- Guards the air openings of a bench-top chiller. One goes on the inlet side and one on the outlet side, so 6,000 a year are needed.
- Datum: the opening's middle line, z from the bench, x outward from the unit's middle.
- Housing recess: 149.6 wide, z 33.7 to 292.3, with the top edge arched 5 mm higher; 2.9 deep. The housing's skin is bowed to 1,760 mm radius and is widest, x 87.5, at z 186.
- M3 inserts in the recess: ±67 at z 59, ±70 at z 171, ±67 at z 281.
- Air opening behind: 125 x 246, centred at z 161. A foam filter fills it on the inlet side, with its outer face at x 78.
- Air: about 200 m3/h, up to about 35 C at the outlet.
- IP20, with fans behind one of them. Fingers will press on it.
- It comes off whenever the filter is washed.

The grille must pass 200 m3/h and keep fingers out on both sides of the unit. It is symmetrical about its middle line, so one mould serves inlet and outlet. It is injection moulded in PC-ABS V0, 2.9 mm thick, which brings it flush with the housing. The walls of its 30 slots, its outer edge and the ends of its ribs would drag in the mould if they stood square, so they have 1 degree of draft: 0.05 mm a side through the plate and up to 0.1 mm at the rib ends. The slots widen and the outer edge narrows toward the front. As the plate is bowed and the mould opens straight, the gap to the housing varies from 0.3 to 0.5 mm.

The slots are at most 4.8 mm wide, well below the 12.5 mm probe of IP20, and stand on an 8.5 mm pitch. The bars between them are mostly about 4 mm wide, and 2.7 mm beside the upper end of the middle slot. The two innermost slots lean together toward their ends. Started at z 45 like most of the others, they would leave a middle bar of only 1.3 mm near z 47, too thin for fingers to press on. They start at z 61 instead, which leaves the bar 3.9 mm wide. About 12,800 mm2 stays open, so the air passes at 0.056 / 0.0128 = 4 m/s.

Long thin bars could be spread by a finger. Eight cross ribs behind them and a solid band across the middle leave no bar free for more than about 25 mm. The ribs end at x 79, 1 mm clear of the filter, and are 124.2 mm long to fit the air opening.

Six countersunk holes take M3 screws from outside, so the grille comes off without opening the housing. The slots are bowed.

CAD program (build123d, mm):

```python
"""Grille. Two fields of slots, bowed like brackets round a short middle one; its origin is on the middle line."""

from functools import cache
from math import sqrt
from build123d import *

X = Vector(1, 0, 0)
Y = Vector(0, 1, 0)
SIDES = (-1, 1)
WALL = 3
GAP = 0.3
HALF_W, BOW_R, BOW_Z = 87.5, 1760, 186
FOOT_X = 84.5
FOOT_Z = 22
FOOT_TOP = 32
GRILLE_W, GRILLE_T, GRILLE_Z, GRILLE_TOP, GRILLE_ARCH = 149, 2.9, 34, 292, 5
GRILLE_RIB_X, GRILLE_RIB_ZS = 79, (67, 89, 111, 133, 189, 211, 233, 257)
GRILLE_SCREWS = [(s * u, z) for u, z in ((67, 59), (70, 171), (67, 281)) for s in SIDES]
SLOT_W, SLOT_PITCH, SLOT_R, SLOTS = 4.8, 8.5, 1400, 7
DRAFT = 0.0175  # 1 degree, in mm per mm
EDGE_X, MOULD_XS = 78, (75, 90)  # the plate's rearmost edge, and planes behind and before the whole plate
CORE = Vector(-20, 148, 161)
AIR_W = 125


def cut(*solids):
    add(list(solids), mode=Mode.SUBTRACT)


def prism(plane, points, start, end):
    return Solid.extrude(plane.offset(start) * Face(Wire.make_polygon(points)), plane.z_dir * (end - start))


def turned(points):
    return Solid.revolve(Plane.XZ * Face(Wire.make_polygon(points)), 360, Axis.Z)


def facing(at, way):
    return Plane(at, z_dir=way).location


def side_x(z, depth=0):
    return HALF_W - BOW_R + sqrt((BOW_R - depth) ** 2 - (z - BOW_Z) ** 2)


@cache
def barrel(depth):
    """The bowed side with its foot."""
    knee = FOOT_TOP - depth / 6
    with BuildPart() as p:
        with BuildSketch(Plane.XZ.offset(30)):
            with BuildLine():
                bow = ThreePointArc([(side_x(z, depth), z) for z in (knee, BOW_Z, 370)])
                Polyline(bow @ 1, (0, 370), (0, -10), (FOOT_X - depth, -10), (FOOT_X - depth, FOOT_Z - depth / 6), bow @ 0)
            make_face()
        extrude(amount=370, dir=Y)
    return p.part


def grille_outline(grow):
    """Full size at the plate's rearmost edge; it narrows toward the front by the draft."""
    with BuildPart() as p:
        for x in MOULD_XS:
            more = grow - (x - EDGE_X) * DRAFT
            half, top = GRILLE_W / 2 + more, GRILLE_TOP + more
            with BuildSketch(Plane((x, CORE.Y, 0), x_dir=Y, z_dir=X)) as s:
                with BuildLine():
                    arch = ThreePointArc((half, top), (0, top + GRILLE_ARCH), (-half, top))
                    Polyline(arch @ 1, (-half, GRILLE_Z - more), (half, GRILLE_Z - more), arch @ 0)
                make_face()
                fillet(s.vertices(), 3 + more)
        loft(ruled=True)
    return p.part


def countersink(d):
    return turned([(0, 1), (d, 1), (d, 0), (d / 2 + 0.3, 0.3 - d / 2), (d / 2 + 0.3, -WALL - 0.5), (0, -WALL - 0.5)])


with BuildPart() as slots:  # they widen toward the front by the draft, up to SLOT_W where the skin is widest
    for k in range(1, SLOTS + 1):
        inner, outer, last = k == 1, k >= SLOTS - 1, k == SLOTS
        for low, high in ((45 + 16 * inner + 6 * last, 154 - 9 * outer), (167 + 10 * outer, 283 - k * k / 10 - 8 * last)):  # the inner ones start higher, to keep the middle bar wide
            arc = Edge.make_three_point_arc(*[(k * SLOT_PITCH - SLOT_R + sqrt(SLOT_R ** 2 - (z - 172) ** 2), z) for z in (low + 2.4, (low + high) / 2, high - 2.4)])
            for x in MOULD_XS:
                with BuildSketch(Plane.YZ.offset(x)):
                    SlotArc(arc, SLOT_W + 2 * (x - HALF_W) * DRAFT)
            loft(ruled=True)
    mirror(about=Plane.XZ)
    for low, high in ((118, 154), (167, 238)):
        for x in MOULD_XS:
            more = 2 * (x - HALF_W) * DRAFT
            with BuildSketch(Plane.YZ.offset(x)):
                with Locations((0, (low + high) / 2)):
                    SlotOverall(high - low + more, SLOT_W - 0.8 + more, rotation=90)
        loft(ruled=True)
with BuildPart() as p:
    add(Pos(0, -CORE.Y) * (grille_outline(0) & barrel(0)))
    cut(Pos(0, -CORE.Y) * barrel(GRILLE_T))
    cut(*slots.solids())
    span = [(x, AIR_W / 2 - 0.4 - (HALF_W - GRILLE_T - x) * DRAFT) for x in MOULD_XS]
    ends = prism(Plane.XY, [(x, s * y) for s in SIDES for x, y in span[::s]], 0, 300)  # drafts the ends of the ribs
    for z in GRILLE_RIB_ZS:  # ribs behind the bars keep a finger from spreading them
        half = [(GRILLE_RIB_X, 1.1), (side_x(z, GRILLE_T + GAP), 1.25), (side_x(z, GRILLE_T - GAP), 1.25), (side_x(z, GRILLE_T / 2), 1.15)]
        add(prism(Plane.XZ, [(x, z + s * t) for s in SIDES for x, t in half[::s]], -AIR_W / 2, AIR_W / 2) & ends)
    cut(*[facing((side_x(z) - 0.3, u, z), X) * countersink(3) for u, z in GRILLE_SCREWS])

result = p.part
```
